Six AA cells power a toy blaster, and this part closes their box. Zero is the middle of the box, at its rim. The rim is 50.5 mm wide and 69.55 mm long. Its rear wall, 1.5 mm thick, stands 2.4 mm above the rim and has two windows, 7.4 x 1.15 mm, at 12 mm either side of the middle. A brass M2.5 thread lies 31.5 mm forward, with a recess 4.8 mm wide and 0.5 mm deep at its mouth. The upper three cells lie lengthwise at -14.9, 0 and 14.9 mm, with their axes 9.85 mm below the rim. They are up to 14.5 mm thick and must not rattle or jump off their contacts when the toy is knocked. Opening must need a tool, and no piece may come loose in the owner's hand. Indoor use, a few dozen openings in its life, 50,000 a year.

With windows at one end and a thread at the other, one screw is enough. Two tabs, 7 mm wide and 1 mm thick, slide 1.4 mm into the rear wall, and an M2.5 x 6 screw holds the front through a 2.9 mm hole. A nylon washer grips its thread under the lid and lies in the recess. Undone, the screw lifts the lid and stays in it.

The plate is ABS, 1.6 mm thick and 68 mm long, so it ends 0.1 mm short of the rear wall. Its upper edge has a 0.4 mm chamfer.

The cells lie well below the rim, and a flat lid would let them lift by 2.7 mm. Two cross ribs reach down between them, hollowed to a radius of 7.35 mm to follow even the thickest cell. They also stiffen the thin plate. They are 1.1 mm thick at the tip, and their draft makes that 1.24 mm at the root. That is 78% of the plate, where about 60% keeps ABS free of sink, so two faint lines will show across the outside unless the mould gives it a fine texture.

It is injection moulded and parted at its underside. The core forms the ribs, and no slide is needed.

CAD program (build123d, mm):

```python
"""Battery lid. Two tabs slide into the rear wall, and a captive screw holds the front: undone, it lifts the lid on its keeper and stays in it."""

import math
from build123d import *

P = 12.7  # hole pitch
EDGE = 0.15  # every outline stays this far inside the grid
DEEP_DRAFT = 0.6
WALL = 1.5  # of covers and cases
CASE_CORNER = 2.5
BOX_LONG, BOX_WIDE, BOX_HIGH, LID = 5.5 * P - 2 * EDGE, 4 * P - 2 * EDGE, 42.7, 1.6
CELL_COLUMNS, CELL_LAYER, CELLS_Z, CRADLE = (-14.9, 0, 14.9), 14.5, 25.6, 14.7
CRADLES = (-8.6, 15.6)
LID_SCREW_Y = -31.5
LID_SCREW_CLEAR = 2.9
LID_TABS = (-12, 12)
LID_TAB = 7
UP = (Align.CENTER, Align.CENTER, Align.MIN)


def rib(length, thick, height):
    """A drafted wall that stands on z = 0; the sizes are those of its top."""
    more = 2 * height * math.tan(math.radians(DEEP_DRAFT))
    with BuildPart() as wall:
        with BuildSketch():
            Rectangle(length + more, thick + more)
        extrude(amount=height, taper=DEEP_DRAFT)
    return wall.part


def across(y):
    """The plane square to the y axis at y; its normal points to -y."""
    return Plane.XZ.offset(-y)


def rod_along_y(radius, y0, y1):
    return Solid.make_cylinder(radius, y0 - y1, across(y0))


back, upper = BOX_LONG / 2 - WALL - 0.1, CELLS_Z + CELL_LAYER / 2 - BOX_HIGH
with BuildPart() as lid:
    with BuildSketch():
        with Locations((0, (back - BOX_LONG / 2) / 2)):
            RectangleRounded(BOX_WIDE, back + BOX_LONG / 2, CASE_CORNER)
    extrude(amount=LID)
    chamfer(lid.edges().group_by(Axis.Z)[-1], 0.4)
    with Locations(*[(x, back + 0.5) for x in LID_TABS]):
        Box(LID_TAB, 2, 1, align=UP)
    with Locations(*[Pos(0, y) * Rot(180, 0, 0) for y in CRADLES]):
        add(rib(BOX_WIDE - 2 * WALL - 0.8, 1.1, -upper - 3))
    add([Pos(x, 0, upper) * rod_along_y(CRADLE / 2, BOX_LONG, -BOX_LONG) for x in CELL_COLUMNS], mode=Mode.SUBTRACT)
    with Locations((0, LID_SCREW_Y)):
        Hole(LID_SCREW_CLEAR / 2)

result = lid.part
```
